Two wooden cheeks hold a syringe barrel between them in a toy's hydraulic cylinder. Something has to join them at the nozzle end and keep them 10.8 mm apart, the barrel's diameter. That's this piece.

Take zero on the nozzle's axis, in the middle plane of the cheeks' slots. The slots are 6.25 mm high and 2.6 mm wide, centred on the axis, in cheeks 2.5 mm thick. The barrel's shoulder starts 3 mm in front; from there a cone narrows toward this piece, down to the nozzle's root, which is 4.5 mm across and 1.5 mm in front. A hose is pushed over the nozzle from behind, as far as zero, where it is 5.6 mm across. The pivot shaft, 2 mm thick, passes 14 mm below the axis. Thrust is taken at the barrel's other end, and the cheeks are already clamped toward each other. Quantity: 40,000 a year, no tooling.

With no thrust to carry, this is a spacer with a hole. I cut it by laser from 2.5 mm plywood to suit the slots. Its front face then stays 1.75 mm short of the barrel's shoulder and, at the hole's edge, 0.7 mm short of the cone, so it can't take thrust by accident.

The hole is 6.5 mm, which leaves 0.45 mm all round the stretched hose. At the narrowest places, above and below the hole, 2.75 mm of wood remains. The plate is 12 mm high and so ends 7 mm clear of the shaft.

A plain tab 6 mm high on each end enters the cheek's slot. It needs no screw, because the clamped cheeks trap it. The tabs are 2.2 mm long, so they stay below the cheeks' outer faces, and 0.4 mm chamfers help them in.

The part in OpenSCAD (millimetres):

```openscad
// Cross plate, drawn flat: X is up, Y runs from cheek to cheek, and Z along the nozzle's axis toward the barrel.

$fn = 96;

PLY = 2.5;  // basswood model plywood; set to each batch's measured thickness, and the tabs' length follows
TAB_LEAD = 0.4;
PLAIN_TAB = 6;
TAB_H = PLY - 0.3;  // a tab ends short of the cheek's outer face
CHEEK_W = 12;
NOZZLE_HOLE = 6.5;
CYLINDER_OD = 10.8;

// Outline of two tabs with a lead-in, for side plates that stand `gap` apart along y.
module tabs(width, gap) {
    length = gap + 2 * TAB_H;
    hull() {
        square([width, length - 2 * TAB_LEAD], center = true);
        square([width - 2 * TAB_LEAD, length], center = true);
    }
}

linear_extrude(height = PLY, center = true)
    difference() {
        union() {
            square([CHEEK_W, CYLINDER_OD], center = true);
            tabs(PLAIN_TAB, CYLINDER_OD);
        }
        circle(d = NOZZLE_HOLE);
    }
```
